A cylinder relieves a robot's shoulder by pulling on a fork cast on the swinging link. This part joins the rod to the fork. Distances are from the fork's outer face.
- Fork: two cheeks, each 28 mm thick, with a 58 mm gap; a 40 mm H8 bore runs through both, to 114 mm.
- Rod eye: bore 40 mm, 48 wide, with its own spherical bearing, free to float in the gap.
- Outer face: machined 84 mm across, with two M6 threads, 14 deep, at 31 mm radius and 90° apart.
- Pull: up to 28 kN, while the link swings through 146°.
- It must not turn or creep out, and must come out from the outer side for service.
- 800 a year.

A pin in double shear suits the fork. Shear is low: 28 kN over two sections of 1,254 mm² gives 11 MPa. Bending decides. Between the cheeks' middles the pull makes 14 kN × (43 − 12) mm = 434 N m, or 69 MPa in a 40 mm pin. Heat-treated 42CrMo4 carries that with ample margin.

The shank is 39.96 mm across and 114 long, so it ends flush with the inner cheek. A slim 1 × 2 mm lead-in finds the eye and the second cheek.

A head 76 mm across and 6 thick lies on the machined face. Two screws through it stop the pin from turning and from creeping out. With them removed the way out on the outer side is free, but a head that lies flat on the cheek with only plain holes would give a puller no hold. So it has an M12 thread in its middle, 20 deep, for a slide hammer. Thread and tap drill end inside the outer cheek, where the bending is low. The pin is turned in one piece, its thread cut on the lathe, its head drilled in a jig, and blackened, which hardly changes the fit.

The part in FreeCAD (millimetres):

```python
"""Balancer pin."""

import math

import FreeCAD as App
import Part
from FreeCAD import Vector

SPIGOT_PLAY = 0.04
PITCH = {3: 0.5, 5: 0.8, 6: 1, 8: 1.25, 10: 1.5, 12: 1.75, 16: 2, 18: 1.5, 20: 2.5}
CLEARANCE = {3: 3.4, 5: 5.5, 6: 6.6, 8: 9, 10: 11, 12: 13.5, 16: 17.5}
PIN_D = 40
FORK_GAP = 58
FORK_LUG = 28


def polar(r, angle):
    return r * math.cos(math.radians(angle)), r * math.sin(math.radians(angle))


def circle(d, angles):
    """Spots on a pitch circle: at these angles."""
    return [polar(d / 2, a) for a in angles]


def revolved(corners):
    """Revolves a half section (r, z) about z."""
    points = [Vector(r, 0, z) for r, z in corners]
    face = Part.Face(Part.makePolygon(points + points[:1]))
    return face.revolve(Vector(0, 0, 0), Vector(0, 0, 1), 360)


def rods(d, start, end, spots=((0, 0),)):
    """Cylinders along z."""
    return [Part.makeCylinder(d / 2, end - start, Vector(u, v, start)) for u, v in spots]


PIN_SCREWS = circle(62, (135, 225))

PIN_R = (PIN_D - SPIGOT_PLAY) / 2
PIN_L = FORK_GAP + 2 * FORK_LUG
PIN_HEAD = 6
BALANCER_PIN = [
    (PIN_R - 1, -PIN_L),
    (PIN_R, 2 - PIN_L),
    (PIN_R, 0),
    (38, 0),
    (38, PIN_HEAD - 1),
    (37, PIN_HEAD),
    (0, PIN_HEAD),
    (0, -PIN_L),
]

# puller thread, for a slide hammer
THREAD_D = 12
THREAD_DEPTH = 20
PULLER_THREAD = rods(THREAD_D, PIN_HEAD - THREAD_DEPTH, PIN_HEAD + 0.5)
PULLER_THREAD += rods(THREAD_D - PITCH[THREAD_D], PIN_HEAD - THREAD_DEPTH - 3 * PITCH[THREAD_D], PIN_HEAD)

# screws
PIN_JIG = rods(CLEARANCE[6], -1, PIN_HEAD + 0.5, PIN_SCREWS)

result = revolved(BALANCER_PIN)
for hole in PULLER_THREAD + PIN_JIG:
    result = result.cut(hole)
result = result.removeSplitter()
Part.show(result)
```
